A crop-spraying drone breaks its liquid into drops on a small spinning wheel below each rotor. The wheel's speed sets the drop size.

Datum: the shoulder of the motor's shaft, with the axis vertical; heights are measured downward.

- Below its 6 mm shoulder the shaft is 4 mm across and 12 mm long, with a flat 1.5 mm from the axis. The M4 thread runs from 5 mm down to the end.
- Up to 16,000 rpm; 0.01 N m steadily and 0.03 N m at peak.
- A fixed tube, 4.5 mm outside, ends 1 mm above the shoulder's level, 12.5 mm from the axis. It delivers up to 1.4 l/min of water-based pesticide.
- The motor housing's underside is 4 mm above the shoulder.
- It must come off for cleaning with a hand tool.
- 8,000 a year, four to an aircraft.

At 16,000 rpm a 56 mm disc has a rim speed of 47 m/s, which throws the liquid off as fine drops. The spin stress is about density × speed² = 3 MPa, so a plastic will do. Acetal takes up little water and so keeps its shape and balance, and it moulds accurately.

The motor can't hold that speed at full flow. Bringing 1.4 l/min up to the rim's speed takes 0.0233 kg/s × 47 m/s × 0.028 m = 0.031 N m, or 51 W, and the motor gives 0.01 N m steadily. With it the disc throws about 0.4 l/min at 16,000 rpm; at 1.4 l/min it can run at only about 5,000 rpm, and the drops are coarser. A smaller disc doesn't cure this: at full flow and 16,000 rpm, 0.01 N m allows a rim radius of only 16 mm, and the tube's edge is at 14.75 mm, which leaves no room for ribs.

So no cure lies within the brief, and the lead engineer has to choose. One way is to keep the motor, and accept fine drops only up to about 0.4 l/min and coarser ones at full flow. The other is a motor that gives 0.035 N m steadily at 16,000 rpm, about 60 W. It must fit beside the tube, whose near side is 10.25 mm from the axis, so it can grow longer but hardly thicker than the present 20 mm. At 80% efficiency it draws 75 W, or 1.7 A at 44.4 V, which calls for a 3 A fuse in place of the speed controller's 2 A one. It also gives off 15 W of heat, against 4 W now, and the closed plastic stem round it would have to let that out. If it has the same shaft, it takes this disc unchanged; another shaft needs another bore, so the motor must be chosen before the disc's mould is made.

The plate is 2 mm thick with a sharp lower edge. Liquid lands on a smooth ring between the 8 mm hub and the ribs, which start at 16 mm radius, clear of the tube's edge at 14.75 mm. Eighteen ribs, 2 mm high, then carry it round and share it evenly to the rim.

The hub is 6 mm high overall. Its upper 3 mm has a flat that drives the disc; the lower 3 mm is round. An M4 lock nut underneath holds it against the shoulder. The 4.1 mm bore lets the 8 g disc sit 0.05 mm off centre, which costs about 1.1 N of shake at full speed.

CAD program (CadQuery, mm):

```python
"""Atomizer disc. z runs upward: the shoulder of the motor's shaft is at z = -114, and the motor housing's underside, STEM_LOW, at -110."""

import math
import cadquery as cq

STEM_LOW = -110
DISC_D, DISC_Z, DISC_T, DISC_HUB_D, DISC_HUB_H, DISC_RIBS = 56, -120, 2, 8, 6, 18

DISC_FLAT = 1.5  # from the axis to the flat of the motor's shaft
BORE_R = 4.1 / 2

base = cq.Workplane("XY", origin=(0, 0, DISC_Z))
top = cq.Workplane("XY", origin=(0, 0, DISC_Z + DISC_T))

disc = base.circle(DISC_D / 2).extrude(DISC_T, taper=10)
hub = top.circle(DISC_HUB_D / 2).extrude(DISC_HUB_H - DISC_T, taper=2)

rib_start, rib_end = 16, DISC_D / 2 - 1
ribs = (
    top.polarArray((rib_start + rib_end) / 2, 0, 360, DISC_RIBS)
    .rect(rib_end - rib_start, 1.4)
    .extrude(DISC_T, taper=3)
)

bore = base.circle(BORE_R).extrude(3)

flat_x = DISC_FLAT + 0.05
flat_y = math.sqrt(BORE_R**2 - flat_x**2)
shaft_hole = (
    cq.Workplane("XY", origin=(0, 0, DISC_Z + 3))
    .moveTo(flat_x, flat_y)
    .threePointArc((-BORE_R, 0), (flat_x, -flat_y))
    .close()
    .extrude(STEM_LOW - (DISC_Z + 3))
)

result = disc.union(hub).union(ribs).cut(bore).cut(shaft_hole)
```
